A spot welding gun's lower electrode cap needs a holder that joins it to the gun's copper arm. The cap is 16 mm across and 20 long (ISO 5821), with a 1:10 taper socket, 12 mm at the mouth, that goes 8 mm over its seat. The cap's face must stand 32 mm above the arm's flat seat. In that seat is an M14 × 1.5 thread, 20 mm deep, with a recess 15 mm wide and 2.7 deep at its mouth for an O-ring of 12 × 2 mm. A water tube, 5 mm outside, rises through the middle to cool the cap, and the water must run back round it. The joint takes 4.7 kN and 10 kA in short pulses. Caps are changed often, the holder seldom. 1,500 a year.

Current and heat call for copper, and the pressing force for a hard one, CuCr1Zr. Drawn tube with an 8 mm bore already has the water's way back: round the 5 mm tube it leaves 31 mm², more than twice the tube's own 4 mm bore. Only the outside has to be turned.

The cap needs 12 mm of the 32, so the holder stands 20 mm above the seat. Its taper is 10 mm long and the cap covers 8. The 2 mm gap leaves the cap free to seat on its taper. That short neck is the weakest place: 4,700 N on 63 mm² is 75 MPa.

Below it, a 17 mm hexagon takes a spanner. The 20 mm shoulder carries force and current into the arm, so the thread only has to hold it down. A relief under the shoulder takes the O-ring.

The part in CadQuery (millimetres):

```python
"""Lower holder."""

from math import cos, pi
import cadquery as cq

LOWER_TIP = -839
FOOT_SEAT = -871

CAP_LENGTH, CAP_SOCKET = 20, 8  # ISO 5821 cap, 16 x 20, taper 1:10 from 12
HOLDER_BORE = 8
HOLDER_THREAD = 14
HOLDER_FLATS = 17
HOLDER_HEXAGON = 8
CHAMFER = 1


def holder_section(length):
    """From the taper that takes the cap, at z = 0, to the thread; the shoulder carries the current, and an O-ring in the relief seals."""
    relief, end = length + 3.2, length + 4 + HOLDER_THREAD
    return [
        (HOLDER_BORE, 0),
        (11.2, 0),
        (12.2, CAP_SOCKET + 2),
        (20 - 2 * CHAMFER, CAP_SOCKET + 2),
        (20, CAP_SOCKET + 2 + CHAMFER),
        (20, length),
        (11.8, length),
        (11.8, relief),
        (HOLDER_THREAD, relief),
        (HOLDER_THREAD, end - CHAMFER),
        (HOLDER_THREAD - 2 * CHAMFER, end),
        (HOLDER_BORE, end),
    ]


LOWER_LENGTH = LOWER_TIP - FOOT_SEAT - CAP_LENGTH + CAP_SOCKET
section = holder_section(LOWER_LENGTH)

holder = (
    cq.Workplane("XZ")
    .polyline([(d / 2, z) for d, z in section])
    .close()
    .revolve(360, (0, 0), (0, 1))
)

# Spanner flats
flats = (
    cq.Workplane("XY", origin=(0, 0, CAP_SOCKET + 2))
    .circle(24 / 2)
    .polygon(6, HOLDER_FLATS / cos(pi / 6))
    .extrude(HOLDER_HEXAGON)
)

result = holder.cut(flats)
```
